Under a row of 68 open cells, each filled with 1 mL of reagent, runs a ball screw that must stay dry. A tray is needed between them. It rests on three M5 posts 250 mm apart; take the top of the middle one as datum. The cells lie 27 to 41 mm behind it, from 302 mm left to 293 mm right. Moving parts pass 3 mm below the datum and 7 mm above it, and a carriage neck passes 66 mm behind. Frames stand 350 mm to each side, and taller posts end 8 mm in front. An ABS outlet tube, 8 mm outside, leads down at 125 mm right, 1 mm behind. Build 120 a year.

The tray has 7 mm of height between post tops and the parts passing over it, so it is a flat plate 5 mm thick with a trough cut into it. This leaves 2 mm of air above.

ABS resists the dilute reagents and can be cemented to the outlet tube without a seal or a thread. Routing gives trough, rim and outline in one set-up.

The trough is 686 x 52 mm and 3 mm deep, which holds 107 mL. All 68 cells together hold 68 mL, so a blocked outlet does not flood the screw. A floor of 2 mm remains, inside a 2 mm rim.

Along the front a full-thickness land, 15 mm wide, takes the three countersunk M5 screws. A short pocket crosses it to reach the outlet. The floor has no fall, so a thin film stays and is wiped out in service.

The model, in CadQuery:

```python
"""Drip tray. The datum, the top of the middle post, is at (10, 396, 92); x runs right, y to the rear, z up."""

import cadquery as cq

CLEARANCE = {2.5: 2.9, 3: 3.4, 3.5: 3.9, 4: 4.5, 5: 5.5, 6: 6.6, 12: 13}
SUNK = "ISO10642"
SUNK_TAPPING = "WOOD"
SUNK_HEADS = {SUNK: 2.24, SUNK_TAPPING: 2}  # head diameter over d
BOND = 0.05


def grid(us, vs):
    return [(u, v) for u in us for v in vs]


def row(middle, pitch, count):
    return [middle + pitch * (k - (count - 1) / 2) for k in range(count)]


PAN_T = 2
PAN_Z = 40
FLOOR = PAN_Z + PAN_T
BAR_T = 15
SEAT = FLOOR + BAR_T
GANTRY_X = 10
CUVETTE_Y = 430
DRIP_HALF, DRIP_YS, DRIP_Z, DRIP_T, DRIP_DEPTH, DRIP_RIM, DRIP_LAND = 345, (389, 458), SEAT + 35, 5, 3, 2, 15
DRIP_POST_SPOTS = grid(row(GANTRY_X, 250, 3), [DRIP_YS[0] + 7])
SPOUT_SPOT = (135, 397)
SPOUT_D = 8
DRIP_SCREW_D = 5


def panel(us, vs, z, height, radius):
    """A plate between these limits, from z up, with rounded corners."""
    return (
        cq.Workplane("XY", origin=(sum(us) / 2, sum(vs) / 2, z))
        .rect(us[1] - us[0], vs[1] - vs[0])
        .extrude(height)
        .edges("|Z")
        .fillet(radius)
    )


(x, y), xs = SPOUT_SPOT, row(GANTRY_X, 2 * DRIP_HALF, 2)
top = DRIP_Z + DRIP_T
pocket = panel(
    (xs[0] + DRIP_RIM, xs[1] - DRIP_RIM),
    (DRIP_YS[0] + DRIP_LAND, DRIP_YS[1] - DRIP_RIM),
    top - DRIP_DEPTH, DRIP_DEPTH, 4.5,
).union(
    panel(row(x, 3 * SPOUT_D, 2), (DRIP_YS[0] + DRIP_RIM, CUVETTE_Y), top - DRIP_DEPTH, DRIP_DEPTH, 4.5)
)

tray = (
    panel(xs, DRIP_YS, DRIP_Z, DRIP_T, 4.5 + DRIP_RIM)
    .cut(pocket)
    .faces(">Z")
    .workplane(origin=(0, 0, top))
    .pushPoints([SPOUT_SPOT])
    .hole(SPOUT_D + 2 * BOND)
    .faces(">Z")
    .workplane(origin=(0, 0, top))
    .pushPoints(DRIP_POST_SPOTS)
    .cskHole(CLEARANCE[DRIP_SCREW_D], SUNK_HEADS[SUNK] * DRIP_SCREW_D, 90)
)

result = tray
```
